This is the deck of a small, cheap racing quadcopter frame: it holds four arms down and carries the circuit boards. We need 500 a year. Datum: frame centre, nose towards -y, in mm.

- M3 press nuts enter from above at (±3.9, ±3.3) and (±16.6, -16.7). Head 1 high; shank 1.7 long, 4.4 over its serrations, for a 4 hole.
- M3 screws pass through at (±16.6, 16.7) and (±13.5, -31.7) into 5 mm posts standing on top.
- Board spacers are pressed in from below at (±10, ±10). Shank 1.3 long, 4.6 over its knurl, with a 4.2 pilot; flange 5.4 x 0.6.

Arms slide out diagonally along the underside, so nothing may stand proud there. Screws into the nuts are 10 long, end flush and first pass 7 mm of other parts. Boards with bare solder joints sit 2 mm above. Each arm pushes up at its outer screw: 19 N in flight, 291 N in a hard landing.

Solder joints just above the deck call for an insulating sheet, and the price points to phenolic laminate, routed to outline.

The screw length fixes the thickness: 10 less 7 less the 1 mm nut head leaves 2 mm. The 1.7 mm nut shank then ends inside the plate. Nut holes are reamed to 4 mm, so the serrations bite 0.2 mm a side. Spacer holes are reamed to 4.3 mm, which passes the pilot and gives the knurl 0.15 mm a side. Recesses of 5.6 x 0.7 mm sink the flanges 0.1 mm below the face, so the arms slide past.

The outline follows the holes. Ears of 3.8 mm radius carry the front posts and 4.3 mm the rear, and the waist narrows to about 14 mm. Edges are chamfered 0.4 mm on both faces.

Flight loads are small. The landing is not proven: I estimate 115 MPa, and weak grades of this laminate break near 100, so it must be tested.

The model, in CadQuery:

```python
"""Main plate. Left and right are as seen from above with the nose down the page: right is +x."""

import math
import cadquery as cq

PLATE_T = 2
PLATE_CHAMFER = 0.4
M3_CLEAR = 3.2
ARM_ANGLE = 46.5  # from the x axis: a slightly stretched X
INNER_BOLT = (3.9, 3.3)
BOLT_PITCH = 18.5  # inner to outer bolt, along the arm
STACK_PITCH = 20  # 20 x 20 flight controller pattern, M2
FRONT_POST = (13.5, -31.7)  # 3 clear of a 76.2 propeller, with 22 between the two for a 19 mm camera
MAIN_NOTCH = (0, -23.2, 3)
MAIN_FRONT_EAR_R, MAIN_REAR_EAR_R = 3.8, 4.3
MAIN_FLANK = [(17, -28.5, 6), (22.5, -16.5, 5), (6.3, 0, 1.5)]
MAIN_TAIL = [(9, 23.2, 12), (0, 21.4, 15)]
SPACER_HOLE = 4.3  # reamed; the barrel is the pilot
RECESS_D, RECESS_DEPTH = 5.6, 0.7  # the flange lies below the plate's face, so an arm slides past it
NUT_HOLE = 4  # reamed


def along_arm(distance):
    """The point of the rear right arm's centre line at that distance from its inner bolt."""
    a = math.radians(ARM_ANGLE)
    return INNER_BOLT[0] + distance * math.cos(a), INNER_BOLT[1] + distance * math.sin(a)


def pair(point):
    return [(-point[0], point[1]), point]


def four(point):
    """Front left, front right, rear left, rear right."""
    return pair((point[0], -point[1])) + pair(point)


OUTER_BOLT = along_arm(BOLT_PITCH)
SPACERS = four((STACK_PITCH / 2, STACK_PITCH / 2))
NUTS = four(INNER_BOLT) + four(OUTER_BOLT)[:2]
FRONT_POSTS, REAR_POSTS = pair(FRONT_POST), pair(OUTER_BOLT)  # the rear standoffs are the nuts of their arms' outer bolts
POSTS = FRONT_POSTS + REAR_POSTS


def ear(before, centre, radius, after):
    """The corner between two others whose rounding has the given centre."""
    sides = []
    for corner, turn in ((before, -1), (after, 1)):
        dx, dy = centre[0] - corner[0], centre[1] - corner[1]
        a = math.atan2(dy, dx) + turn * math.asin(radius / math.hypot(dx, dy))
        sides.append((corner[0], corner[1], math.cos(a), math.sin(a)))
    (px, py, ux, uy), (qx, qy, vx, vy) = sides
    t = ((qx - px) * vy - (qy - py) * vx) / (ux * vy - uy * vx)
    return px + t * ux, py + t * uy, radius


def both_halves(right):
    """Corners of a plate that is symmetric about the y axis, from those of its right half."""
    return right + [(-x, y, r) for x, y, r in reversed(right) if x]


def profile(corners):
    """A closed outline through corners (x, y, radius)."""
    outline = cq.Workplane("XY")
    for i, (x, y, radius) in enumerate(corners):
        corner = cq.Vector(x, y)
        back = (cq.Vector(*corners[i - 1][:2]) - corner).normalized()
        ahead = (cq.Vector(*corners[(i + 1) % len(corners)][:2]) - corner).normalized()
        half = back.getAngle(ahead) / 2
        start = corner + back * (radius / math.tan(half))
        middle = corner + (back + ahead).normalized() * (radius / math.sin(half) - radius)
        end = corner + ahead * (radius / math.tan(half))
        outline = outline.lineTo(start.x, start.y) if i else outline.moveTo(start.x, start.y)
        outline = outline.threePointArc((middle.x, middle.y), (end.x, end.y))
    return outline.close()


front_ear = ear(MAIN_NOTCH, FRONT_POST, MAIN_FRONT_EAR_R, MAIN_FLANK[0])
rear_ear = ear(MAIN_FLANK[-1], OUTER_BOLT, MAIN_REAR_EAR_R, MAIN_TAIL[0])
plate = (
    profile(both_halves([MAIN_NOTCH, front_ear, *MAIN_FLANK, rear_ear, *MAIN_TAIL]))
    .extrude(PLATE_T)
    .faces("|Z")
    .edges()
    .chamfer(PLATE_CHAMFER)
)
plate = (
    plate.faces(">Z")
    .workplane(origin=(0, 0, 0))
    .pushPoints(NUTS)
    .hole(NUT_HOLE)
    .pushPoints(POSTS)
    .hole(M3_CLEAR)
)
plate = (
    plate.faces("<Z")
    .workplane(origin=(0, 0, 0))
    .pushPoints(SPACERS)
    .cboreHole(SPACER_HOLE, RECESS_D, RECESS_DEPTH)
)

result = plate
```
